The jet channel of a pool robot turns in half turns. This part caps its bearing, turns with it, and carries two catch points that meet a paddle's shaft.

Datum is the turning axis, at the bearing's top face. Only its inner ring, 15 to 17.8 mm across, may be touched. The channel's stem ends 0.3 mm below datum. Its socket is 10.5 mm across with a flat 4.4 mm from the axis, and 11.2 mm deep; a 4.2 mm screw comes up through its floor. Screw heads beside the bearing reach 3.2 mm up and 19.8 mm out. The dome lies 5 mm down.

The shaft's end crosses from 36.5 mm out, with its axis 14.5 mm up and a radius of 8 mm. Its last 12.6 mm is cut away to a 2.4 mm web between a round-backed prong and a 7 mm wide tab, which stop a catch or let it by as the shaft turns. One catch must end 18.9 mm up, 40 mm out on the flat's side; the other 10.5 mm up, 39 mm out opposite. From above, they lie 3.5 and 2.9 mm clockwise of that line. A fixed bearing ends 47.5 mm out.

Expect knocks of about 0.6 N, sun and chlorine; 50,000 a year.

One moulding can be cap, key and both catches, which keeps their angles true to the channel. ASA stands the sun.

The cap is 59 mm across with 2.2 mm walls, and hollow over the screw heads. Inside, a narrow ring bears only on the bearing's inner ring. A spigot of 10.6 mm at its root, with a flat, enters the channel's socket and tapers for the mould. It ends 0.5 mm short of the socket's floor, so the screw clamps the bearing ring and not the spigot.

The shaft has to pass between the catches, so each has its own arm. The tall arm rises over the shaft with its underside 23.3 mm above the bearing, and its peg hangs down. The short arm stays below the shaft, and its peg stands up. The tips leave 8.4 mm between them. The arms reach 45 and 43.5 mm, inside the fixed bearing. The tall arm's upright is cored from above to a front wall and two side ribs. Its face under the overhang leans 3 degrees where the mould's core shuts on the cavity.

The model, in CadQuery:

```python
"""Rotating cover. Heights count from the pool floor: the datum, the bearing's top face, is at z = 156.5. The tall arm and the spigot's flat face +X."""

import cadquery as cq
from math import radians, sqrt, tan

DRAFT, FINE_DRAFT, SHUT_OFF = 1, 0.6, 3  # the last where steel shuts on steel
PILOT = {2.9: 2.3, 3.5: 2.8, 4.2: 3.4, 4.8: 3.9}  # cored holes for tapping screws
ROTOR_BEARING, ROTOR_BEARING_Z = (15, 24, 5), 151.5  # 6802 bearing
PIVOT_Z = 171
COVER_R = 29.5
COVER_Z = (155, 171)
ARM_HALF = 8
ARM_T = 4.2
ARM_Z = 184
COVER_PEG = (40, -3.5)
ARM_X = COVER_R + 4
PEG_Z = (PIVOT_Z - 4, PIVOT_Z + 4.4)  # the tips of the pegs, centred 0.2 mm above PIVOT_Z, since the buoyant paddle lifts its shaft in the bearings
CHANNEL_Z = (115.5, 130, 145)
SPIGOT_D = 10.6
SPIGOT_FLAT = 4.4


def lean(height, draft=DRAFT):
    return abs(height) * tan(radians(draft))


def outline(points, plane="XY"):
    """A polygon; a third number rounds that corner."""
    corners = [p[:2] for p in points]
    sketch = cq.Sketch().polygon(corners + corners[:1])
    for u, v, *radius in points:
        if radius:
            sketch = sketch.vertices(cq.selectors.NearestToPointSelector((u, v, 0))).fillet(radius[0]).reset()
    return cq.Workplane(plane).placeSketch(sketch)


def rectangle(u0, u1, v0, v1):
    return outline([(u0, v0), (u1, v0), (u1, v1), (u0, v1)])


def turned(points):
    """Revolves a half section (radius, height) about the Z axis."""
    return outline(points, "XZ").revolve(360, (0, 0, 0), (0, 1, 0))


def drafted(profile, z0, z1, draft=DRAFT):
    """The profile at height z0, extruded to z1 and narrowing on the way."""
    prism = profile.extrude(abs(z1 - z0), taper=draft)
    if z1 < z0:
        prism = prism.mirror("XY")
    return prism.translate((0, 0, z0))


def make_cover_room():
    low, high = COVER_Z
    r, clamp_z = ROTOR_BEARING[0] / 2, ROTOR_BEARING_Z + ROTOR_BEARING[2]
    room = turned([(0, low), (COVER_R - 2.2, low), (COVER_R - 2.9, high - 3.3, 7.5), (0, high - 2.2)])
    return room.cut(turned([(r + 0.2, clamp_z), (r + 1.4, clamp_z), (r + 1.8, high), (r - 0.1, high)]))  # bears on the inner ring


def make_rotating_cover():
    (low, high), upright, reach = COVER_Z, ARM_X, COVER_R + 15.5
    foot = upright - lean(ARM_Z - ARM_T - low - 1, SHUT_OFF)  # the tall arm's face leans with the core's shut-off
    tall = (
        outline([(20, low + 1), (foot, low + 1), (upright, ARM_Z - ARM_T), (reach, ARM_Z - ARM_T), (reach - 0.2, ARM_Z, 1.2), (upright - 2.2, ARM_Z, 1.5),
                 (24.5, high - 0.5, 6), (20, high - 2.5)], "XZ")
        .extrude(10, both=True)
        .intersect(drafted(rectangle(0, 60, -ARM_HALF - 0.3, ARM_HALF + 0.3), low, ARM_Z + 1))
        .cut(drafted(rectangle(10, upright - 3, 1.6 - ARM_HALF, ARM_HALF - 1.6), ARM_Z + 1, low, FINE_DRAFT))
        .union(drafted(cq.Workplane().center(*COVER_PEG).slot2D(2 + 4.4, 4.4), ARM_Z - 3, PEG_Z[1]))
    )

    short = drafted(outline([(-20, ARM_HALF), (1.5 - reach, ARM_HALF, 5), (1.5 - reach, -ARM_HALF, 5), (-20, -ARM_HALF)]), low + 1, low + 5.5)
    pocket = outline([(-20, ARM_HALF - 1.8), (3.3 - reach, ARM_HALF - 1.8, 3.2), (3.3 - reach, 1.8 - ARM_HALF, 3.2), (-20, 1.8 - ARM_HALF)])
    short = (
        short.cut(drafted(pocket, low + 6, low + 3.2))
        .union(drafted(cq.Workplane().center(1 - COVER_PEG[0], -COVER_PEG[1] - 0.6).slot2D(2 + 4.6, 4.6), low + 2, PEG_Z[0]))
    )

    # The cover's spigot with its flat
    r = SPIGOT_D / 2
    half_flat = sqrt(r**2 - SPIGOT_FLAT**2)
    key = cq.Workplane().moveTo(SPIGOT_FLAT, half_flat).threePointArc((-r, 0), (SPIGOT_FLAT, -half_flat)).close()
    # Cored hole for a tapping screw, a little wider at the mouth
    pilot = cq.Workplane().circle((PILOT[4.2] + 0.1) / 2)

    return (
        turned([(0, low), (COVER_R, low), (COVER_R - 0.7, high - 1.2, 9.7), (0, high)])
        .union(tall)
        .union(short)
        .cut(make_cover_room())
        .union(drafted(key, high - 1.5, CHANNEL_Z[2] + 0.5, FINE_DRAFT))
        .cut(drafted(pilot, CHANNEL_Z[2], high - 2.5, FINE_DRAFT))
    )


result = make_rotating_cover()
```
